Water enters a firefighting robot through a horizontal strainer pot, and this part closes the pot's inner end. The pot is a stainless pipe of 165.1 mm outside diameter with a 4.8 mm wall. From its axis, a 60.3 mm riser pipe leaves 45 mm toward the robot's middle, at the same height, and is welded in. A drain plug must sit as low as the bore allows. A pressure sensor also screws in here; both have G1/4 studs 12 mm long, with hexagons of 19 and 22 mm. Pressure reaches 16 bar, and the water may be dirty. One per robot, 12 robots a year.

At 16 bar the water pushes on this end with 30 kN. I choose a flat disc of 304, 12.7 mm thick, over a dished end, because the G1/4 studs then find their full 12 mm of thread in the plate and no bosses are needed. As a simply supported plate it sees 1.24 × 1.6 × (77.75/12.7)² = 74 MPa. The riser hole may double that locally, still below 304's 205 MPa yield.

The disc is laser-cut to 177 mm, 6 mm beyond the pot all round, as a ledge for the fillet weld. The riser's hole has 0.4 mm of play. The drain sits 66 mm below the axis, 5 mm inside the bore. The sensor is 40 mm from the axis on the side away from the riser, and 30 mm down, which leaves room for a spanner.

CAD program (build123d, mm):

```python
"""Pot end. The origin is on the pot's axis, z = 0 against the pot; x points to the robot's middle, y down."""

from functools import cache
from build123d import *

HEAVY = 12.7
G14_D = 13.16
SEAM = 0.4
POT_D = 165.1
RISER_D = 60.3
RISER_OFF = 45
SENSOR_OFF = (-40, 30)
DRAIN_OFF = (0, 66)


@cache
def make_pot_end():
    with BuildPart() as end:
        with BuildSketch():
            Circle(POT_D / 2 + 6)
            with Locations((RISER_OFF, 0)):
                Circle((RISER_D + SEAM) / 2, mode=Mode.SUBTRACT)
            with Locations(SENSOR_OFF, DRAIN_OFF):
                Circle(G14_D / 2, mode=Mode.SUBTRACT)  # drain plug and pressure sensor
        extrude(amount=HEAVY)
    return end.part


result = make_pot_end()
```
